In a robot's shoulder this part links the reducer's output to the turret and holds the crank pin of a spring compensator. z runs from the joint's seam.

- Torque sensor, at z = 29: twelve M8 on 78 mm (first 15°), 6 mm dowel at 90°.
- Crossed rollers: 100 mm bore, z = 26 to 46, then a 0.5 mm shim.
- Crank pin: 20 mm, at 50 mm radius and 90°, grooved at z = 60 for a locking screw. The rod's eye is 16 mm wide, centred at z = 86. The rod's side comes within 24 mm of the axis.
- Rear bearing: 70 mm bore, z = 97 to 107.
- Flexspline, at z = 107: 32 mm bore, eight M10 on 56 mm (first 22.5°), two 8 mm dowels on 58 mm at 0° and 180°.
- Cable tube: 25 mm outside, 21 inside, ending at z = 99.
- Room: 142 mm diameter.

Rod force 14.5 kN; brake torque 1280 N m. Yearly need: 200.

Torque and rod force meet in this part, so it is one piece of tempered 42CrMo4. It is turned first. Web, pin seat and threads follow on the mill, and the rear journal is ground.

The narrowest place is the neck beside the rod. At 44 mm it clears the passing rod by about 2 mm. With its 21 mm bore it carries the brake's 1280 N m at 1 280 000 × 22 / 349 000 = 81 MPa, and the rod adds 11 kN × 24.5 mm / 7930 mm³ = 34 MPa of bending. Both sums are for a smooth neck. Sharp corners would raise them without a known limit, and a crack could start there, so the neck has radii of 1.5 mm at the web and 0.8 mm at the rear flange. By the handbook's factors the shear then peaks at about 1.9 × 81 = 154 MPa at the web, with 2.3 × 34 = 78 MPa of bending, and at 2.2 × 81 = 178 MPa at the flange, where the rod bends the neck little. Together these equal about 280 and 310 MPa of tension, and so thick a bar of this steel yields at 550. The web's radius ends 0.5 mm short of the rod's path. At the flange 1 mm would touch the M10 threads; 0.8 mm stays 0.2 mm clear. The M10 threads lie just outside the neck, so they can be tapped right through the 12 mm rear flange.

The web is milled to a pear, 76 mm round the shaft and 38 mm round the pin, which removes steel that carries nothing. A thin full disc stays in front of it. The pin is pressed 26 mm deep, with 9 mm of steel round it, and an M6 set screw enters its groove.

The dowel holes are reamed together with the flexspline, 0.02 mm tight, so no dowel can walk into the gear.

CAD program (CadQuery, mm):

```python
"""Crankshaft."""

import math
import cadquery as cq

Y_J2 = 126
Y_ARM = 232
SEAM = 1  # gap between two links, closed by a slide ring
EDGE, FINE_EDGE = 0.5, 0.2  # chamfer on turned edges, and where a narrow face has to bear
FIT = 0.02
DOWEL_GRIP = 0.02  # the holes for a flexspline's dowels are so much under size in its hub, so that none can walk out into the cup
BEARING_FIT, JOURNAL_FIT = 0.01, 0.005  # in radius: the play of a ring in H7 or on g6, and the grip of one on k5
SHIM = 0.5  # behind the inner ring; it is picked, in steps of 0.01, to give the nip
BOND = 0.025
PITCH = {2.5: 0.45, 3: 0.5, 4: 0.7, 5: 0.8, 6: 1, 8: 1.25, 10: 1.5, 12: 1.75, 16: 2}
TAP_DRILL = {2.5: 2.05, 3: 2.5, 4: 3.3, 5: 4.2, 6: 5, 8: 6.8, 10: 8.5, 12: 10.2, 16: 14}
DRILL_POINT = 140  # of carbide drills
CUP_PILOT = 3
TUBE_SEAT = 8


class M45:
    """One size of joint drive. z runs from the joint's seam into the housing.

    Screws and dowels: diameter, length, count, circle diameter and the angle of the first.
    """
    rim_w = 18
    recess = (98, 10)  # for the hub screws: diameter, depth
    neck_d = 110  # seal land
    retainer = (172, 5, 2)  # diameter, thickness, spigot
    bearing = (100, 150, 20)  # crossed rollers: bore, outer diameter, width
    pilot = 3  # the sensor reaches so far into the bearing
    shoulder = 6  # of the output hub
    cup = (50, 72, 8, 32)  # length, boss diameter, boss thickness, bore
    tube = (25, 2, 28)  # output tube: diameter, wall, and the rotor's bore round it
    hub_bolts = (8, 35, 12, 78, 15)
    cup_bolts = (10, 20, 8, 56, 22.5)
    hub_pin = (6, 16, 1, 78, 90)
    cup_pins = (8, 16, 2, 58, 0)  # hardened; without help from the screws they bear the drive's peak and its brake's torque

    z_retainer = rim_w + SEAM
    z_case = z_retainer + retainer[1]
    z_bearing = z_case + retainer[2]
    z_shoulder = z_bearing + bearing[2]
    z_cup = z_shoulder + shoulder


CRANK_R = 50
SPRING_OFFSET = 20  # from the arm tube's centre toward the turret; the harness runs on the other side
Z_ROD = Y_ARM - Y_J2 - SPRING_OFFSET  # the rod's plane, from the joint's seam
CRANK_SHIFT = 55  # the shoulder's reducer and motor stand so much further back than those of the base's joint, which has no crank
PIN_D = 20
EYE_W = 16
EYE_PLAY = 0.5
PIN_SEAT = 26
PIN_PRESS = 0.03
PIN_GROOVE = (17, 7, 60)
PIN_SCREW = (6, 10)
CRANK_NECK_D, CRANK_WEB_D, CRANK_LOBE_D, CRANK_DISC = 44, 76, 38, (2, 8)  # the disc: from and to, behind the crossed rollers, before the mill takes EDGE off its back
CRANK_ROOM_D = 142
NECK_FILLETS = (1.5, 0.8)  # at the web, inside the rod's path, and at the rear flange, inside the M10 threads
CRANK_BEARING = (70, 90, 10)  # sealed ball bearing 61814 behind the rod: the crank runs in two bearings, and the reducer keeps its grease


def polar(radius, angle):
    return radius * math.cos(math.radians(angle)), radius * math.sin(math.radians(angle))


def axial(bolts, z, heads=1):
    """Places on a bolt circle at z; heads is the side along z that the screws come from."""
    count, circle, first = bolts[2:]
    return [
        cq.Location((*polar(circle / 2, first + 360 * k / count), z), (0 if heads > 0 else 180, 0, 0))
        for k in range(count)
    ]


def broken(points):
    """A turned outline (radius, z) with its square outside corners chamfered; a third number is that corner's own chamfer."""
    outline = []
    for k, p in enumerate(points):
        here = cq.Vector(*p[:2])
        a = cq.Vector(*points[k - 1][:2]) - here
        b = cq.Vector(*points[(k + 1) % len(points)][:2]) - here
        size = p[2] if len(p) > 2 else EDGE
        if size and b.cross(a).z > 0:
            outline += [(here + v.normalized() * size).toTuple()[:2] for v in (a, b)]
        else:
            outline.append(p[:2])
    return outline


def revolved(outline):
    return cq.Workplane("XZ").polyline(outline).close().revolve(360, (0, 0, 0), (0, 1, 0))


def drills(places, d, depth, thread=0):
    """Blind holes, each along -z of its place. Threads are plain, at their major diameter."""
    core = TAP_DRILL[d] / 2 if thread else d / 2
    tip = core / math.tan(math.radians(DRILL_POINT / 2))
    mouth = [(d / 2, 0), (d / 2, -thread), (core, -thread)] if thread else [(core, 0)]
    tool = revolved([(0, 0), *mouth, (core, -depth), (0, -depth - tip)]).val()
    return cq.Workplane("XY").newObject([tool.moved(place) for place in places])


def tapped(places, d, engaged):
    """Blind threads for screws that reach so far in."""
    thread = math.ceil(2 * (engaged + 1.5 * PITCH[d])) / 2
    return drills(places, d, thread + math.ceil(3 * PITCH[d] + 0.1) / 2, thread)


m = M45
start, cup = m.z_bearing + m.pilot, m.z_cup + CRANK_SHIFT
plug, spigot = m.bearing[0] / 2 - BEARING_FIT, m.cup[3] / 2 - FIT
seat, bore = m.tube[0] / 2 + BOND, m.tube[0] / 2 - m.tube[1]
disc, web = (m.z_shoulder + z for z in CRANK_DISC)
cheek, flange = Z_ROD - EYE_W / 2 - EYE_PLAY, Z_ROD + EYE_W / 2 + 1
lobe = CRANK_R + CRANK_LOBE_D / 2
journal, shoulder = CRANK_BEARING[0] / 2 + JOURNAL_FIT, cup - CRANK_BEARING[2]

# The turned blank: output hub, disc and web, neck, and the journal that takes the flexspline.
crank = revolved(broken([
    (bore, start), (plug, start), (plug, m.z_shoulder + SHIM), (m.neck_d / 2, m.z_shoulder + SHIM),
    (m.neck_d / 2, disc), (lobe + EDGE, disc), (lobe + EDGE, cheek, 0),
    (CRANK_NECK_D / 2, cheek), (CRANK_NECK_D / 2, flange),
    (m.cup[1] / 2, flange, 0), (m.cup[1] / 2, shoulder, 0), (journal, shoulder), (journal, cup),
    (spigot, cup), (spigot, cup + CUP_PILOT), (seat, cup + CUP_PILOT), (seat, cup - TUBE_SEAT),
    (bore, cup - TUBE_SEAT, FINE_EDGE),
]))

for z, radius in zip((cheek, flange), NECK_FILLETS):  # no crack may start in the neck's corners
    r = CRANK_NECK_D / 2 + 1
    crank = crank.edges(cq.selectors.BoxSelector((-r, -r, z - 0.5), (r, r, z + 0.5), boundingbox=True)).fillet(radius)

# the web is milled to a pear
lean = math.degrees(math.asin((CRANK_WEB_D - CRANK_LOBE_D) / 2 / CRANK_R))  # the angle at which the pear's flanks touch its two circles
(x0, y0), (x1, y1) = polar(CRANK_WEB_D / 2, lean), polar(CRANK_LOBE_D / 2, lean)
crank = crank.cut(
    cq.Workplane("XY", origin=(0, 0, web - EDGE))
    .circle(CRANK_ROOM_D / 2)
    .moveTo(x0, y0)
    .lineTo(x1, CRANK_R + y1)
    .threePointArc((0, lobe), (-x1, CRANK_R + y1))
    .lineTo(-x0, y0)
    .threePointArc((0, -CRANK_WEB_D / 2), (x0, y0))
    .close()
    .extrude(cheek - web + EDGE)
)

# output hub: screws and dowel
d, length = m.hub_bolts[:2]
crank = crank.cut(tapped(axial(m.hub_bolts, start, -1), d, length + m.recess[1] - start))
d, length = m.hub_pin[:2]
crank = crank.cut(drills(axial(m.hub_pin, start, -1), d, length / 2 + EDGE))

# flexspline: screws through the flange, and dowels
d, length, count, circle, first = m.cup_bolts
crank = crank.cut(
    cq.Workplane("XY", origin=(0, 0, flange - 0.3))
    .polarArray(circle / 2, first, 360, count)
    .circle(d / 2)
    .extrude(cup - flange + 0.6)
)
# The flexspline comes with pilot holes. It is screwed on, the holes are reamed through both, and the two are marked and stay a pair.
d, length = m.cup_pins[:2]
crank = crank.cut(drills(axial(m.cup_pins, cup), d - DOWEL_GRIP, length / 2 + EDGE))

# crank pin's seat, and the screw that holds the pin
crank = crank.cut(
    cq.Workplane("XY", origin=(0, CRANK_R, cheek)).circle(PIN_D / 2 - PIN_PRESS).extrude(-(PIN_SEAT + 1))
)
crank = crank.cut(
    cq.Workplane("XZ", origin=(0, lobe + EDGE, PIN_GROOVE[2])).circle(PIN_SCREW[0] / 2).extrude(CRANK_LOBE_D / 2)
)

result = crank
```
